One of two jaws of a child's toy gripper, which should look like an animal without print. Datum: the pivot axis with the jaw shut, x toward the tip, y away from the other jaw.

- Pivot pin at (0, 0) and drive pin at (0, -20), each 9.76 mm over its corners and free to turn. The pivot pin's heads stand 4.3 mm apart, over the jaw and a 2 to 2.05 mm frame.
- The drive pin pulls toward -x, with 10 N in use and 50 N at most. The jaw opens by 62°.
- The other jaw meets it on y = -31.5 with a zigzag edge: 11 hollows at 4.3 mm pitch, the first at x = 13.1, 2 mm from peak to hollow before 0.5 mm rounding.
- A 1.3 mm thick return band pulls from (-65, 7.4) with about 2 N, and must open the jaw from shut.
- Limits: x = 80 at the tip; at any angle, nothing behind x = -20.
- 20,000 a year, for indoor use.

The 4.3 mm between the pin heads leaves room for a 2 mm jaw with end play. Laser-cut plywood gives the fine teeth and the cut-through face in one pass.

The shape is a crocodile's head, since its teeth are useful here. Eleven teeth enter the other jaw's hollows, and stand about 1.6 mm high after rounding. The tip reaches x = 64.6, so 10 N at the 20 mm crank gives 200 / 64.6 = 3.1 N there.

Both pin holes are 10 mm. Behind the drive hole lie 4.5 mm of wood, which at 50 N carry 50 / (2 × 4.5 × 2) = 2.8 MPa in shear. The 20 mm cheek hole leaves more than 10 mm above and below it.

The band hooks behind a finger on the crown that points forward, so the pull seats it. Its line passes 8 mm above the pivot when shut, which turns the jaw open with about 16 N·mm. That is the weakest point of the return.

The part in FreeCAD (millimetres):

```python
"""Upper jaw."""

import FreeCAD as App
import Part
from FreeCAD import Vector

SHEET = 2
HOLE_D = 10
PIVOT_Y = 31.5
CRANK = 20  # from a jaw's pivot to its drive pin
HOOK_W = 2.5  # the fingers that hold the bands, on frame and jaws
HOOK_R = 1
MOUTH = -PIVOT_Y
CROWN = 11.5
HEEL_X = -9.5
HEEL_TAPER = (14.5, 4.5)
HEEL_R = 2
CHEEK = (19, -CRANK / 2)
CHEEK_D = 20
HOOK_ROOT = 28.5
HOOK_TIP = 33
FOREHEAD_Y = 6.5
FOREHEAD = [((38.5, FOREHEAD_Y), 1.5), ((41, 0.5), 2.5), ((48, -1), 5)]  # corners and their radii
SNOUT = [(49, -8.5), (55.5, -18), (70.5, MOUTH)]  # a hollow arc, out to the corner that the tip rounds off
SNOUT_BLEND = 5
TIP_R = 3
EYE_SLANT = -50
OVALS = {  # centre, half axes, slant
    "eye": ((41.5, -8.5), 3.5, 1.5, EYE_SLANT),
    "brow": ((45, -4.5), 2.5, 1, EYE_SLANT),
    "nostril": ((54, -26), 3, 2, 0),
}
TEETH = 11
TEETH_START = 12
TOOTH_PITCH = 4.3
TOOTH_H = 2
TOOTH_R = 0.5
TEETH_END = TEETH_START + TEETH * TOOTH_PITCH


def corners(solid, *points):
    """The solid's upright edges at these points."""
    middles = [Vector(x, y, SHEET / 2) for x, y in points]
    return [e for e in solid.Edges if any(e.CenterOfMass.distanceToPoint(m) < 1e-3 for m in middles)]


def make_jaw(side):
    """A crocodile's head. The two jaws share one zigzag, so each tooth enters a gap of the other."""
    taper_l, taper_w = HEEL_TAPER
    heel = [(HEEL_X + taper_l, CROWN), (HEEL_X, CROWN - taper_w), (HEEL_X, MOUTH + taper_w), (HEEL_X + taper_l, MOUTH)]
    hook = [(HOOK_ROOT, FOREHEAD_Y), (HOOK_ROOT, CROWN - HOOK_W), (HOOK_TIP, CROWN - HOOK_W), (HOOK_TIP, CROWN)]
    zigzag = [(TEETH_START + (k + 0.5) * TOOTH_PITCH / 2, MOUTH - side * (-1) ** k * TOOTH_H / 2) for k in range(2 * TEETH)]
    forehead = [point for point, _ in reversed(FOREHEAD)]
    points = [SNOUT[0], *forehead, *hook, *heel, (TEETH_START, MOUTH), *zigzag, (TEETH_END, MOUTH), SNOUT[-1]]
    outline = Part.makePolygon([Vector(x, y, 0) for x, y in points])
    snout = Part.Arc(*[Vector(x, y, 0) for x, y in reversed(SNOUT)]).toShape()
    head = Part.Face(Part.Wire(outline.Edges + [snout])).extrude(Vector(0, 0, SHEET))

    head = head.makeFillet(HEEL_R, corners(head, *heel))
    head = head.makeFillet(HOOK_R, corners(head, *hook[2:]))
    head = head.makeFillet(TOOTH_R, corners(head, *zigzag))
    head = head.makeFillet(SNOUT_BLEND, corners(head, SNOUT[0]))
    head = head.makeFillet(TIP_R, corners(head, SNOUT[-1]))
    for point, radius in FOREHEAD:
        head = head.makeFillet(radius, corners(head, point))

    holes = [Part.makeCylinder(HOLE_D / 2, SHEET, Vector(0, y, 0)) for y in (0, -CRANK)]
    holes.append(Part.makeCylinder(CHEEK_D / 2, SHEET, Vector(*CHEEK, 0)))
    for centre, long, short, slant in OVALS.values():
        middle = Vector(*centre, 0)
        oval = Part.Face(Part.Wire([Part.Ellipse(middle, long, short).toShape()]))
        oval.rotate(middle, Vector(0, 0, 1), slant)
        holes.append(oval.extrude(Vector(0, 0, SHEET)))
    return head.cut(holes)


result = make_jaw(1)
Part.show(result)
```
